A spray tank's outlet valve screws in from below. Design the fitting in the tank that receives it and leads the liquid down to it.

Heights are in mm from the tank's underside, up positive. The tank is blown HDPE, 2 thick, with a 21 hole. Its parting line crosses the hole's middle, and the underside rises from it at 1° to either side. The fitting can be put in from outside only.

- The valve body has an M16 × 1.5 thread from 0 to 13. Its flange, 22 across, faces up at −3.1 and seals through a flat ring, 16 × 22 × 2, squeezed to 1.6.
- The valve's spring, 7 outside and 6 inside, needs a seat at 19 and pushes up with 1.7 N.
- A dip hose, 10 outside with an 8 bore, is pushed on from inside the tank, by an arm through the filler.

About 1.6 L/min flows through. The valve comes out for cleaning with a spanner, and the joint to the tank must never leak. Pesticides with solvents. 1,500 a year.

The joint to the tank must be tight for good, so I mould the fitting in HDPE like the tank and spin-weld it. That asks for a round body: 20.9 mm across, it centres itself in the 21 mm hole. A flange of 26 mm, moulded 2.1 mm thick, is welded to the underside over a ring 2.5 mm wide. The flange's lower face, at −1.5, is where the valve's flat seal bears.

The flange's uppermost 0.6 mm is stock for the weld to melt. With its upper face at 0 it would have none, and at its rim the sloping underside would stand up to 0.2 mm clear of it, so the joint could leak. The weld sinks the flange by 0.6 mm, until the lower face lies at −1.5; where the underside stands highest, 0.4 mm is still left to melt.

The thread is tapped after moulding, which spares an unscrewing core. It starts at 2 and is 13.5 mm deep, so about 10 mm of the valve's thread engages, and the valve's flange meets the seal before its end meets the bottom.

At 19 the bore steps in to 5.5 mm, which gives the spring its seat. Above the crown a tail, 15.5 mm long, tapers from 8.6 to 8 mm, so the hose starts easily and tightens as it is pushed down. The passage is 5.2 mm at its narrowest; 1.6 L/min runs there at 1.3 m/s.

The part in FreeCAD (millimetres):

```python
"""Valve nut. Goes into the tank from outside, and is spin-welded by its flange; the dip hose is then pushed on its tail through the filler. It takes the spigot and seats the spring."""

import FreeCAD as App
import Part
from FreeCAD import Vector

SPIGOT_D = 16
SPIGOT_TOP = 13
SPRING_SEAT = SPIGOT_TOP + 6
SPIGOT_PITCH = 1.5
SPIGOT_HOLE = 21
UP = Vector(0, 0, 1)

NUT_FLANGE = (26, -1.5)
NUT_STOCK = 0.6  # on the flange's upper face, for the spin-weld to melt; all heights are as welded
NUT_Z = (2, SPRING_SEAT + 2.5, SPRING_SEAT + 18)  # where its thread begins, crown, tip
NUT_TAP, NUT_DRILL = SPIGOT_TOP + 2.5 - NUT_Z[0], SPIGOT_D - SPIGOT_PITCH
tapped = True

(low, crown, tip), (flange, under), body = NUT_Z, NUT_FLANGE, SPIGOT_HOLE / 2 - 0.05
points = [(SPIGOT_D / 2 + 0.3, under), (flange / 2, under), (flange / 2 - 0.05, NUT_STOCK), (body, NUT_STOCK), (body - 0.25, crown - 1), (body - 1.25, crown), (4.3, crown), (4, tip), (2.6, tip),
          (2.75, SPRING_SEAT), (NUT_DRILL / 2 - 0.07, SPRING_SEAT), (NUT_DRILL / 2 + 0.1, low), (SPIGOT_D / 2 + 0.25, low)]
profile = Part.Face(Part.makePolygon([Vector(r, 0, z) for r, z in points + points[:1]]))
nut = profile.revolve(Vector(0, 0, 0), UP, 360)
if tapped:
    nut = nut.cut(Part.makeCylinder(SPIGOT_D / 2, NUT_TAP, Vector(0, 0, low), UP))

result = nut
Part.show(result)
```
